Cover the top of the fork arm, so that dust and fingers stay away from two servo motors and a sensor. The arm is stiff without it.

The arm's side plates are 12 thick and 184 apart over their outsides. Seen from the side, with x from the rear shaft and z from the forks' underside, their top edge falls from (99, 973) to (464, 570), where it turns level with a radius of 60. It runs on to the pivot at x 622. There the arm ends in a half round of 90 mm radius.

The sides have M5 threads on their centre lines, square to the edge: at x 504 and 604 on the level part, and 40 and 440 down the slope from its top. Nothing inside stands above the edge. The cover comes off for service. 120 a year.

No load passes through this piece, so it only has to keep its shape and come off easily. It is one strip of 4 mm S355 plate, cut, rolled at the knee and painted, about 4.5 kg.

Its underside follows the arm's edge: down the slope, through a bend of 48° and out level over the pivot. The bend's lower face has a radius of 60, like the sides, so the lid lies on them without a gap at the knee. It starts 12 mm down the slope.

At 190 wide it overhangs each side by 3 mm. The front end is rounded to 95, which covers the arm's 90 mm nose with a 5 mm edge.

Eight 5.5 mm holes match the threads, four on the slope and four on the level part. They are drilled square to the surface there, so button heads sit flat.

CAD program (CadQuery, mm):

```python
"""Arm lid."""

from math import acos, tan
import cadquery as cq

SIDES = (-1, 1)
FREE = {3: 3.4, 4: 4.5, 5: 5.5, 6: 6.6, 8: 9, 10: 11, 12: 13.5, 16: 17.5, 20: 22}
PINION_TEETH = 18
FRAME_X = 1880
FRAME_MID = 615
BEAM = (100, 50)
RACK = 40
RACK_MODULE = 6
TRAVERSE_PINION_R = RACK_MODULE * PINION_TEETH / 2
RACK_LINE = FRAME_X + BEAM[0] / 2 + RACK - RACK_MODULE
SHAFT_X, PIVOT_X = RACK_LINE + TRAVERSE_PINION_R, 2640
REACH = PIVOT_X - SHAFT_X
ARM_HALF = 92
ARM_T = 12
ARM_PLATE_OFF = 358
ARM_PLATE_END = 94
LID_Z = 570
LID_KNEE = 464
LID_T = 4
ARM_KNEE_R = 60
LID_SCREWS, SLOPE_SCREWS = (504, 604), (40, 440)

ARM_HIGH = FRAME_MID + ARM_PLATE_OFF
SLOPE = cq.Vector(LID_KNEE - ARM_PLATE_END - 5, 0, LID_Z - ARM_HIGH).normalized()
SLOPE_UP = cq.Vector(-SLOPE.z, 0, SLOPE.x)

slope_top = cq.Vector(ARM_PLATE_END + 5, 0, ARM_HIGH)
start, half = slope_top + SLOPE * 12, ARM_HALF + 3
end = REACH + half + 1

# The bend's centre, and the ends of its arcs on the slope
bend = cq.Vector(LID_KNEE + ARM_KNEE_R * tan(acos(SLOPE.x) / 2), 0, LID_Z + ARM_KNEE_R)
outer = bend - SLOPE_UP * ARM_KNEE_R
inner = bend - SLOPE_UP * (ARM_KNEE_R - LID_T)
start_inner = start + SLOPE_UP * LID_T

# The bent sheet
sheet = (
    cq.Workplane("XZ")
    .moveTo(start.x, start.z)
    .lineTo(outer.x, outer.z)
    .tangentArcPoint((bend.x, LID_Z), relative=False)
    .lineTo(end, LID_Z)
    .lineTo(end, LID_Z + LID_T)
    .lineTo(bend.x, LID_Z + LID_T)
    .tangentArcPoint((inner.x, inner.z), relative=False)
    .lineTo(start_inner.x, start_inner.z)
    .close()
    .extrude(half, both=True)
)

# The lid's outline from above, with a round end
plan = (
    cq.Workplane("XY")
    .moveTo(0, -half)
    .lineTo(REACH, -half)
    .threePointArc((REACH + half, 0), (REACH, half))
    .lineTo(0, half)
    .close()
    .extrude(ARM_HIGH + 10)
)

# Screw holes in the flat and in the slope
flat_holes = (
    cq.Workplane("XY", origin=(0, 0, LID_Z))
    .pushPoints([(x, s * (ARM_HALF - ARM_T / 2)) for s in SIDES for x in LID_SCREWS])
    .circle(FREE[5] / 2)
    .extrude(LID_T)
)
slope_holes = (
    cq.Workplane(cq.Plane(origin=slope_top, xDir=SLOPE, normal=SLOPE_UP))
    .pushPoints([(d, s * (ARM_HALF - ARM_T / 2)) for s in SIDES for d in SLOPE_SCREWS])
    .circle(FREE[5] / 2)
    .extrude(LID_T)
)

result = sheet.intersect(plan).cut(flat_holes).cut(slope_holes)
```
